Job: the delivery connection on top of a pump's round casing, pointing straight up. Depths are from the pipe face.
- Pipe: G1 to ISO 228, female, sealed in the thread with tape or hemp.
- Dust cap: a push-in skirt 2.8 mm deep, 33.9 mm over its crush ribs.
- Casing: stainless 304 sheet, 148 mm outside diameter and 1.5 mm thick, lying on its side. Its crown is 24 mm down and has a 38.1 mm hole.
- The joint is permanent, holds 10 bar and must set the height by itself.
- Leave the space inside the casing free below 30 mm depth.
- Clean water to 60 °C; the outside is on show.
- Quantity: 20,000 a year.

The casing's hole suggests a plain 38 mm socket, turned from hollow 304 bar in one chucking and welded in. A small 40 mm collar at 24 mm depth rests on the crown and sets the height.

Below the collar the socket goes on for 4 mm. The casing curves away, so at the sides of the hole its inner face is about 4 mm below the crown. The spigot is just long enough to fill the hole all round.

Inside are a 33.5 mm recess for the dust cap, 3 mm deep, then 19 mm of thread and a 30.5 mm bore. The wall outside the thread is 2.4 mm. The end face is only about 2 mm wide, too narrow for a flat washer, which is acceptable because the pipe seals in its thread.

CAD program (OpenSCAD, mm):

```openscad
// Outlet socket, drawn upside down: z is the depth from the pipe face.

$fn = 96;

AXIS_Z = 110;
BARREL_R = 74;
G1 = 33.25;
G1_DEPTH = 22;
PORT_BORE = 30.5;
CAP_SEAT = 33.5;
CAP_DEPTH = 3;
OUTLET_Z = 208;
OUTLET_D = 38;
OUTLET_L = 28;
OUTLET_COLLAR = 40;
OUTLET_SEAT = OUTLET_Z - AXIS_Z - BARREL_R;

// Half sections of (radius, z) corners, to be revolved.
PORT = [
    [CAP_SEAT / 2, 0],
    [CAP_SEAT / 2, CAP_DEPTH],
    [G1 / 2, CAP_DEPTH],
    [G1 / 2, G1_DEPTH],
    [PORT_BORE / 2, G1_DEPTH]
];
OUTLET = [
    [OUTLET_D / 2 - 0.2, 0],
    [OUTLET_D / 2, 0.2],
    [OUTLET_D / 2, OUTLET_SEAT - 2.5],
    [OUTLET_COLLAR / 2, OUTLET_SEAT - 1],
    [OUTLET_COLLAR / 2, OUTLET_SEAT],
    [OUTLET_D / 2, OUTLET_SEAT],
    [OUTLET_D / 2, OUTLET_L]
];

module socket() {
    rotate_extrude()
        polygon(concat(
            PORT,
            [[PORT_BORE / 2, OUTLET_L]],
            [for (i = [len(OUTLET) - 1 : -1 : 0]) OUTLET[i]]
        ));
}

socket();
```
